- Small front label plate that frames three status lamps on a rack enclosure's black steel grille.
- Datum: the middle lamp's axis, on the grille's front face.
- Lamps: 3 mm diameter, in a horizontal row at 7.2 mm pitch, standing 1.1 mm out of the grille.
- The grille is plain from 15 mm left to 15 mm right, and from 12 mm below to 15 mm above. Air slots begin beyond that and must stay open.
- A folding handle moves in front of the grille, from 18 mm to the left.
- No load beyond a touch or a wipe. Indoor air up to 35 °C; must be flame-retardant.
- One per enclosure: 4,000 a year.

Nothing loads this plate, so it only has to cover the lamp holes neatly and stay put. I make it 28 x 20.5 mm, which keeps it inside the plain field, with a flat back of over 500 mm² for adhesive. That avoids holes or clips in the grille.

The body is 1.4 mm thick. The lamps stand out 1.1 mm, so their tips end 0.3 mm below its face and are shielded from a wiping hand. The three holes are 3.4 mm, 0.2 mm clear all round the lamps. A half-elliptical sill below them rises another 1.2 mm.

Black PC-ABS V0 matches the grille and meets the flame requirement. All features face forward and the sides have draft, so a plain two-plate mould parted at the back makes it without slides.

The part in CadQuery (millimetres):

```python
"""Status panel."""

import cadquery as cq

HEAVY = 1.9
DRAFT = 0.6
M3_CLEAR = 3.4
STATUS_PITCH = 7.2

outline = cq.Sketch().rect(28, 20.5).vertices().fillet(1.5)
panel = (
    cq.Workplane("XY", origin=(0, 2.75, 0))
    .placeSketch(outline)
    .extrude(1.4, taper=DRAFT)
)

sill = (
    cq.Workplane("XY", origin=(0, -4.6, 1.4))
    .ellipseArc(13, 2.6, 180, 360, startAtCurrent=False)
    .close()
    .extrude(1.2)
)

holes = (
    cq.Workplane("XY", origin=(0, 0, 1.4))
    .pushPoints([(k * STATUS_PITCH, 0) for k in (-1, 0, 1)])
    .circle(M3_CLEAR / 2)
    .extrude(-HEAVY)
)

result = panel.union(sill).cut(holes)
```
